This surface rolls a 10 kg unmanned aircraft. It hangs on tape along its top front edge, stuck on top and 7 down the front face. Measure x from its inboard end, y aft from the wing's rear face, z up from the wing's flat underside, in mm.

- The wing's rear face is upright and 12 high. The fixed trailing edges beside it end at y 56, 1.4 thick, and leave 723 between them.
- Swing: 20° up and down.
- A torque tube of 6 outside runs its full length, axis at y 10.5, z 3.9.
- A control horn grips the tube at x 57. Its eye is 9.8 wide and 8 high, reaches back to y 15.4, and enters from below.
- A stalled servo puts up to 1.7 N m into the horn.
- Outdoors, dry, in sun; 50 a year.

Weight behind a hinge invites flutter, so the body is dense foam, and the tube carries the torque. The wedge is sawn to profile, then routed for the horn and painted against sun and handling.

It is 720 mm long, which leaves 1.5 mm at each end. The front edge stands 0.8 mm off the wing for the tape. Below the hinge the front face slopes back by 30°, so at 20° down the lower corner still clears the wing.

The tube's bore is 6.1 mm, enough for a bond. Closed all round, it would be out of a saw's reach, and over 720 mm a drill would wander out through the 0.85 mm of foam below. So a slit 1 mm wide runs from the underside into the bore, at y 10.5, to let a wire saw in; the slit is filled once the tube is bonded, before painting. The horn's notch is 10 mm wide and stops about 1.5 mm short of the top, so the top surface under the hinge tape stays whole; down the front face the tape bridges the notch. The trailing edge matches its neighbours at 1.4 mm, with its corners rounded to 0.6 mm, since a sharp foam edge would chip.

CAD program (build123d, mm):

```python
"""Right aileron. X = 0 is at mid-length, with the inboard end at X = 360 and X falling outboard; Y = 0 is the wing's leading edge, 274 ahead of its rear face; Z = 0 is the wing's underside."""

import functools
from math import atan2, cos, degrees, radians, sin, sqrt, tan
from build123d import *

GLUE = 0.1  # bond line
SPAN = 4400
CHORD = 330
CENTRE_HALF = 730
TIP_LENGTH = 100
PANEL_LENGTH = SPAN / 2 - TIP_LENGTH - CENTRE_HALF
SKIN = 0.6
UPPER_ARCS = [(5.6, 60), (80, 18), (250, 10), (900, 5), (900, 7.2)]  # radius and angle, from the leading edge aft
LOWER_ARCS = [(5.6, 78), (90, 12)]
LAND = 1  # straight between two arcs
HINGE_Y = 274  # skins end, ailerons and trailing edges begin
TRAILING_THICK, TRAILING_R = 1.4, 0.6
WEB_WIDTH = 6
AILERON = (610, 1330)  # along the outer panel
AILERON_HORN_X = 667
HINGE_GAP, END_GAP, BEVEL = 0.8, 1.5, 30
TAIL_HINGE_HALF = 4.5
FLAP_CHORD, FLAP_TAPER, FLAP = 60, 3.7, (40, 866)  # the flap's ends along the hinge
TAIL_HORN_X = 798  # along the hinge
TORQUE_TUBE, TORQUE_TUBE_AT, HORN_EYE_D = (6, 5), (2.8, 4), 9.8  # outside and bore; its place, aft and up from the horn's seat at the front edge of the underside; the eye's width
HORN_NOTCH = 9  # depth of the notch for the horn's eye
SAW_SLIT = 1  # lets a wire saw into the tube's bore from below; filled once the tube is bonded


def sind(angle):
    return sin(radians(angle))


def cosd(angle):
    return cos(radians(angle))


def tand(angle):
    return tan(radians(angle))


def outline(points, plane=Plane.XY):
    """A closed polygon on a plane."""
    with BuildSketch(plane) as sketch:
        with BuildLine():
            Polyline(*points, close=True)
        make_face()
    return sketch.sketch


def spot(place, *point):
    return (place * Pos(*point)).position


NOSE_Z = LOWER_ARCS[0][0] * sind(LOWER_ARCS[0][1]) + LAND * sind(LOWER_ARCS[1][1]) + LOWER_ARCS[1][0] * (1 - cosd(LOWER_ARCS[1][1]))


@functools.cache
def contour(up):
    """The upper (1) or lower (-1) surface as stations (y, z, heading, run from the leading edge); arcs and straights take turns."""
    y, z, heading, run = 0, NOSE_Z, 90 * up, 0
    arcs, stations = UPPER_ARCS if up > 0 else LOWER_ARCS, [(y, z, heading, run)]
    for k, (radius, angle) in enumerate(arcs):
        chord, mean = 2 * radius * sind(angle / 2), heading - up * angle / 2
        y, z, heading, run = y + chord * cosd(mean), z + chord * sind(mean), heading - up * angle, run + radius * radians(angle)
        stations.append((y, z, heading, run))
        land = LAND if k < len(arcs) - 1 else (HINGE_Y - y) / cosd(heading)
        y, z, run = y + land * cosd(heading), z + land * sind(heading), run + land
        stations.append((y, z, heading, run))
    return stations


def surface_z(y, up=1):
    """Height of the wing's surface at y."""
    stations = contour(up)
    k = min(max(sum(y >= s[0] for s in stations) - 1, 0), len(stations) - 2)
    y0, z0, heading, _ = stations[k]
    if k % 2:
        return z0 + (y - y0) * tand(heading)
    radius = (UPPER_ARCS if up > 0 else LOWER_ARCS)[k // 2][0]
    return z0 - up * radius * cosd(heading) + up * sqrt(max(radius ** 2 - (y - y0 - up * radius * sind(heading)) ** 2, 0))


def spanned(section, start, length):
    """A section in (y, z), run along X."""
    with BuildPart() as part:
        with BuildSketch(Plane.YZ.offset(start)):
            add(section)
        extrude(amount=length)
    return part.part


HINGE_Z = surface_z(HINGE_Y)
AILERON_SECTION = [(HINGE_Y + HINGE_GAP, surface_z(HINGE_Y + HINGE_GAP)), (CHORD, TRAILING_THICK), (CHORD, 0), (HINGE_Y + HINGE_GAP + HINGE_Z * tand(BEVEL), 0)]
TRAILING_SECTION = [(HINGE_Y + GLUE, HINGE_Z), (CHORD, TRAILING_THICK), (CHORD, 0), (HINGE_Y + GLUE, 0)]
WEB_SECTION = [(y, z) for y, z in ((HINGE_Y - WEB_WIDTH, surface_z(HINGE_Y - WEB_WIDTH) - SKIN - GLUE), (HINGE_Y, HINGE_Z - SKIN - GLUE), (HINGE_Y, SKIN + GLUE), (HINGE_Y - WEB_WIDTH, SKIN + GLUE))]
STRIPS = {"centre web": (WEB_SECTION, 2 * CENTRE_HALF), "panel web": (WEB_SECTION, PANEL_LENGTH),
          "centre trailing edge": (TRAILING_SECTION, 2 * CENTRE_HALF), "panel trailing edge": (TRAILING_SECTION, AILERON[0] - END_GAP),
          "tip trailing edge": (TRAILING_SECTION, PANEL_LENGTH - AILERON[1] - END_GAP), "aileron": (AILERON_SECTION, AILERON[1] - AILERON[0])}
AILERON_HORN = Pos(AILERON_HORN_X, AILERON_SECTION[3][0], -GLUE)
HORN_SEATS = {"aileron": Pos(-sum(AILERON) / 2, 0, 0) * AILERON_HORN}


def strip_section(name):
    with BuildSketch() as section:
        add(outline(STRIPS[name][0]))
        if "web" not in name:
            fillet(section.vertices().group_by(Axis.X)[-1], TRAILING_R)
        if name in HORN_SEATS:
            with Locations(tuple(spot(HORN_SEATS[name], 0, *TORQUE_TUBE_AT))[1:]):
                Circle((TORQUE_TUBE[0] + GLUE) / 2, mode=Mode.SUBTRACT)
                Rectangle(SAW_SLIT, TORQUE_TUBE_AT[1], align=(Align.CENTER, Align.MAX), mode=Mode.SUBTRACT)
    return section.sketch


def horn_eye(by=0):
    """The plan of the eye that grips a torque tube, run out through the bevel."""
    with BuildSketch() as eye:
        SlotCenterPoint((0, -HORN_EYE_D / 2), (0, TORQUE_TUBE_AT[0]), HORN_EYE_D + 2 * by)
    return eye.sketch


def horn_notch(name):
    """At the horn's seat, square to the strip's top."""
    (y0, z0), (y1, z1), *_ = STRIPS[name][0]
    return Pos(HORN_SEATS[name].position) * Rot(degrees(atan2(z1 - z0, y1 - y0)), 0, 0)


def strip(name):
    with BuildPart() as length:
        add(spanned(strip_section(name), -STRIPS[name][1] / 2, STRIPS[name][1]))
        if name in HORN_SEATS:
            extrude(horn_notch(name) * horn_eye(GLUE), HORN_NOTCH, both=True, mode=Mode.SUBTRACT)
    return length.part


def make_aileron():  # the left one; hinged along its top edge, bevelled below
    return strip("aileron")


FLAP_SECTION = [(HINGE_GAP, TAIL_HINGE_HALF), (FLAP_CHORD, TAIL_HINGE_HALF - FLAP_CHORD * tand(FLAP_TAPER)), (FLAP_CHORD, FLAP_CHORD * tand(FLAP_TAPER) - TAIL_HINGE_HALF),
                (HINGE_GAP + 5.5, 6.3 * tand(FLAP_TAPER) - TAIL_HINGE_HALF)]
STRIPS["tail flap"] = (FLAP_SECTION, FLAP[1] - FLAP[0])
FLAP_HORN = Pos(TAIL_HORN_X, *FLAP_SECTION[3]) * Rot(FLAP_TAPER, 0, 0) * Pos(0, 0, -GLUE)
HORN_SEATS["tail flap"] = Pos(-sum(FLAP) / 2, 0, 0) * FLAP_HORN
piece = make_aileron()

with BuildPart() as part:
    add(mirror(piece, Plane.YZ, mode=Mode.PRIVATE))

result = part.part
```
